- A row of nine needles at 10 mm pitch that swings into a slice of bread and holds it.
- Datum: the swing axis; y toward the gripper's centre, z up, with the arm level.
- Mount: the arm's flat underside at z = -3 mm. It has 3 mm dowels at x = ±17.5 mm and M4 threads at x = ±5 and ±25 mm, all at y = 12 mm. Three of the threads are used, with 8 mm screw heads driven from below.
- The arm swings from 20.1° up to 7.2° down.
- A fixed sheet, 18 to 19 mm below the axis, has 5 mm holes centred 19.5 mm from it in y. The needles pass through these without touching.
- Points: at least 1.5 mm above the sheet's lower face at the top of the swing, and 5 to 6 mm below it at the bottom.
- Worst load: three needles land on steel and share 100 N.
- Food contact. Changed without setting. 600 a year.

A needle that swings through a fixed hole must follow an arc about the axis. The hole's place gives √(19.5² + 18.5²) = 27 mm. With the points at 59° below the arm's plane, they stop 2.2 mm above the face and reach 5.4 mm below it.

All nine needles and their seat are one piece of 1 mm sheet. It is laser cut, and one die stroke forms both folds and the arc. Each needle tapers from 2 mm at the root to 0.5 mm at the point. A hard landing puts 33.5 N at 7.3 mm from the root, about 730 MPa, so the steel is 420, hardened after forming. The points are ground at 20°.

The dowel holes are 3.1 mm and are reamed with the needles held on their true arc, so a new comb needs no setting. The screw holes lie midway between needles, where the heads pass the points by 1 mm. The sheet widens from 77 mm at the seat to 82 mm for the outer needles.

The model, in CadQuery:

```python
"""Needle comb."""

from math import cos, radians, sin, tan
import cadquery as cq

M4_CLEAR = 4.5
NEEDLES = 9
NEEDLE_PITCH = 10
NEEDLE_XS = [(i - (NEEDLES - 1) / 2) * NEEDLE_PITCH for i in range(NEEDLES)]
ARM_T = 6
COMB_SCREW_Y = 12  # M4 screws, whose heads pass 1 mm clear of the needles' points on a straight driver
COMB_OUTER_X, COMB_INNER_X = 25, 5  # each midway between two needles
COMB_SCREW_XS = (-COMB_OUTER_X, COMB_INNER_X, COMB_OUTER_X)
COMB_HOLE_XS = (-COMB_INNER_X, *COMB_SCREW_XS)  # either inner hole takes the middle screw, so one arm and one comb serve both sides
DOWEL_X = 17.5
DOWEL_HOLE_D = 3.1
COMB_T, COMB_BEND_R, COMB_BACK_Y, COMB_CHAMFER = 1, 1.5, 6, 4.5
COMB_SEAT_HALF, COMB_FLARE_L = 38.5, 5  # between its folds the sheet widens from the seat to the outer needles
COMB_FOLD, COMB_LEAD = 60, 2.4  # first fold; from the second fold's corner to the needle arc
NEEDLE_R, NEEDLE_FROM, NEEDLE_ROOT, NEEDLE_NECK, NEEDLE_TO = 27, 28, 29, 52, 59  # an arc about the pivot: angles of its start, and of the needles' roots, necks and points
NEEDLE_ROOT_W, NEEDLE_NECK_W, NEEDLE_TIP_W, GULLET_R = 2, 1.4, 0.5, 1  # 0.7 or more clear of the fixed sheet's holes all the way
BEVEL, BEVEL_LAND = 20, 0.2
COMB_HALF = NEEDLE_XS[-1] + NEEDLE_ROOT_W / 2


def polar(radius, angle):
    return cq.Vector(radius * cos(radians(angle)), radius * sin(radians(angle)))


def comb_line():
    """Middle of the comb's sheet as (Y, Z): back edge, the corners of the two folds, start of the needle arc."""
    level = -(ARM_T + COMB_T) / 2
    start = polar(NEEDLE_R, -NEEDLE_FROM)
    second = start + polar(COMB_LEAD, 90 - NEEDLE_FROM)
    first = cq.Vector(second.x - (level - second.y) / tan(radians(COMB_FOLD)), level)
    return cq.Vector(COMB_BACK_Y, level), first, second, start


def fold(corner, a, b):
    """Arc of a fold in the middle of the sheet: centre, radius, angles of its start and end."""
    radius = COMB_BEND_R + COMB_T / 2
    return corner - polar(radius / cos(radians((a - b) / 2)), (a + b) / 2), radius, a, b


back, first, second, _ = comb_line()
root, neck, end = polar(NEEDLE_R, -NEEDLE_ROOT).y, polar(NEEDLE_R, -NEEDLE_NECK).y, polar(NEEDLE_R - COMB_T / 2, -NEEDLE_TO).y

arcs = [
    fold(first, 90, 90 - COMB_FOLD),
    fold(second, 90 - COMB_FOLD, -NEEDLE_FROM),
    (cq.Vector(0, 0), NEEDLE_R, -NEEDLE_FROM, -NEEDLE_TO),
]
profile = cq.Workplane("YZ").moveTo(back.x, back.y + COMB_T / 2)
for centre, radius, a, b in arcs:  # out along the top of the sheet
    p, mid, q = [centre + polar(radius + COMB_T / 2, angle) for angle in (a, (a + b) / 2, b)]
    profile = profile.lineTo(p.x, p.y).threePointArc(mid, q)
for centre, radius, a, b in reversed(arcs):  # and back along its underside
    p, mid, q = [centre + polar(radius - COMB_T / 2, angle) for angle in (b, (a + b) / 2, a)]
    profile = profile.lineTo(p.x, p.y).threePointArc(mid, q)
comb = profile.lineTo(back.x, back.y - COMB_T / 2).close().extrude(COMB_HALF, both=True)

# the flare
slope = cq.Plane(
    origin=(0, (first.x + second.x) / 2, (first.y + second.y) / 2),
    xDir=(1, 0, 0),
    normal=(0, sin(radians(COMB_FOLD)), cos(radians(COMB_FOLD))),
)
flare = (
    cq.Workplane(slope)
    .polyline([(COMB_SEAT_HALF, -COMB_FLARE_L), (COMB_HALF, -COMB_FLARE_L), (COMB_HALF, COMB_FLARE_L / 2), (COMB_SEAT_HALF, -COMB_FLARE_L / 2)])
    .close()
    .extrude(2 * COMB_T, both=True)
)
comb = comb.cut(flare).cut(flare.mirror("YZ"))

# the seat's sides and its holes
side_x, side_y = (COMB_SEAT_HALF + COMB_HALF) / 2, (back.x + first.x) / 2
seat = (
    cq.Workplane("XY", origin=(0, 0, back.y))
    .pushPoints([(-side_x, side_y), (side_x, side_y)])
    .rect(COMB_HALF - COMB_SEAT_HALF, first.x - back.x)
    .pushPoints([(x, COMB_SCREW_Y) for x in COMB_HOLE_XS])
    .circle(M4_CLEAR / 2)
    .pushPoints([(-DOWEL_X, COMB_SCREW_Y), (DOWEL_X, COMB_SCREW_Y)])
    .circle(DOWEL_HOLE_D / 2)
    .extrude(2 * COMB_T, both=True)
)
comb = comb.cut(seat)
comb = comb.edges("|Z").edges("<Y").chamfer(COMB_CHAMFER)

# between the needles, and beside the outer ones; their edges run along Y
flank = [(NEEDLE_ROOT_W, root), (NEEDLE_NECK_W, neck), (NEEDLE_TIP_W, end), (NEEDLE_TIP_W, end - COMB_T)]
gap = (
    cq.Workplane("XZ")
    .polyline([((NEEDLE_PITCH - w) / 2, z) for w, z in flank] + [((w - NEEDLE_PITCH) / 2, z) for w, z in flank[::-1]])
    .close()
    .extrude(-NEEDLE_R)
)
gullet = gap.edges("|Y").edges(">Z").fillet(GULLET_R)
for x in NEEDLE_XS[:-1]:
    comb = comb.cut(gullet.translate((x + NEEDLE_PITCH / 2, 0, 0)))
for x in (NEEDLE_XS[0] - NEEDLE_PITCH / 2, NEEDLE_XS[-1] + NEEDLE_PITCH / 2):
    comb = comb.cut(gap.translate((x, 0, 0)))

# ground points
tip = polar(NEEDLE_R - COMB_T / 2 + BEVEL_LAND, -NEEDLE_TO)
grind = polar(1, -NEEDLE_TO - BEVEL)
ground = (
    cq.Workplane(cq.Plane(origin=(0, tip.x, tip.y), xDir=(1, 0, 0), normal=(0, grind.x, grind.y)))
    .rect(2 * COMB_HALF, NEEDLE_R)
    .extrude(2 * COMB_T)
)
comb = comb.cut(ground)

result = comb
```
